Two bought sockets must sit watertight over the 64 x 36 mm cable window of a servo motor that is sprayed with coolant. From the window's centre, the power socket stands at (-17, 0) on a base 40 mm square with four M4 screws in a 31 mm square and needs a 28 mm way for its wires, while the feedback socket stands at (18, -7) on a base 28 mm square with four M3 screws in a 22.6 mm square and an 18 mm way; each brings its own O-ring, and their screws reach at most 5 mm below the base. The motor offers a flat pad with four M4 threads at (±33.5, ±24) and a gasket sunk in a recess, and 3,000 are needed a year.

Side by side the two bases take 69 mm, and the plate's screws lie just outside them, so the plate is 80 x 60 mm. At 3,000 a year it is milled from 6061-T6 flat bar in two set-ups; the shape is too simple to repay a casting die.

Water must not creep down the socket screws into the motor. Their holes are therefore blind: 5.8 mm of thread in a hole 6.9 mm deep. An 8 mm plate leaves 1.1 mm of floor below them.

The four M4 screws that hold the plate sit in counterbores 4.2 mm deep, so their 4 mm heads lie below the surface, out of the way of the sockets.

The underside is plain and flat. It presses the gasket into its recess and then rests metal to metal on the pad, which fixes the squeeze whatever the screws' torque.

The model, in FreeCAD:

```python
"""Connector plate."""

import FreeCAD as App
import Part
from FreeCAD import Vector

PLATE_W = 80
PLATE_L = 60
PLATE_T = 8
PLATE_CORNER = 1
PLATE_SCREW_X, PLATE_SCREW_Y, PLATE_SINK_D, PLATE_SINK = 33.5, 24, 8, 4.2
SOCKET_THREAD_L, SOCKET_DRILL_L = 5.8, 6.9  # blind, to keep water out
POWER_AT = (-17, 0)
POWER_HOLES = 31
SIGNAL_AT = (18, -7)
SIGNAL_HOLES = 22.6
POWER_WAY, SIGNAL_WAY = 28, 18
THREAD = {3: (0.5, 2.5, 3.4), 4: (0.7, 3.3, 4.5), 5: (0.8, 4.2, 5.5), 6: (1, 5, 6.6), 8: (1.25, 6.8, 9), 10: (1.5, 8.5, 11)}
DOWN = Vector(0, 0, -1)


def corners(x, y, at=(0, 0)):
    return [(at[0] + i * x, at[1] + j * y) for i, j in ((-1, -1), (1, -1), (1, 1), (-1, 1))]


def at_height(points, z):
    return [Vector(x, y, z) for x, y in points]


PLATE_HOLES = corners(PLATE_SCREW_X, PLATE_SCREW_Y)
POWER_SCREWS = corners(POWER_HOLES / 2, POWER_HOLES / 2, POWER_AT)
SIGNAL_SCREWS = corners(SIGNAL_HOLES / 2, SIGNAL_HOLES / 2, SIGNAL_AT)

plate = Part.makeBox(PLATE_W, PLATE_L, PLATE_T, Vector(-PLATE_W / 2, -PLATE_L / 2, 0))
plate = plate.makeFillet(PLATE_CORNER, [e for e in plate.Edges if e.BoundBox.ZLength > PLATE_T / 2])
for p in at_height(PLATE_HOLES, PLATE_T):
    plate = plate.cut(Part.makeCylinder(THREAD[4][2] / 2, PLATE_T, p, DOWN))
    plate = plate.cut(Part.makeCylinder(PLATE_SINK_D / 2, PLATE_SINK, p, DOWN))
for at, way, screws, d in ((POWER_AT, POWER_WAY, POWER_SCREWS, 4), (SIGNAL_AT, SIGNAL_WAY, SIGNAL_SCREWS, 3)):
    plate = plate.cut(Part.makeCylinder(way / 2, PLATE_T, Vector(at[0], at[1], 0)))
    for p in at_height(screws, PLATE_T):
        plate = plate.cut(Part.makeCylinder(THREAD[d][1] / 2, SOCKET_DRILL_L, p, DOWN))
        plate = plate.cut(Part.makeCylinder(d / 2, SOCKET_THREAD_L, p, DOWN))

result = plate
Part.show(result)
```
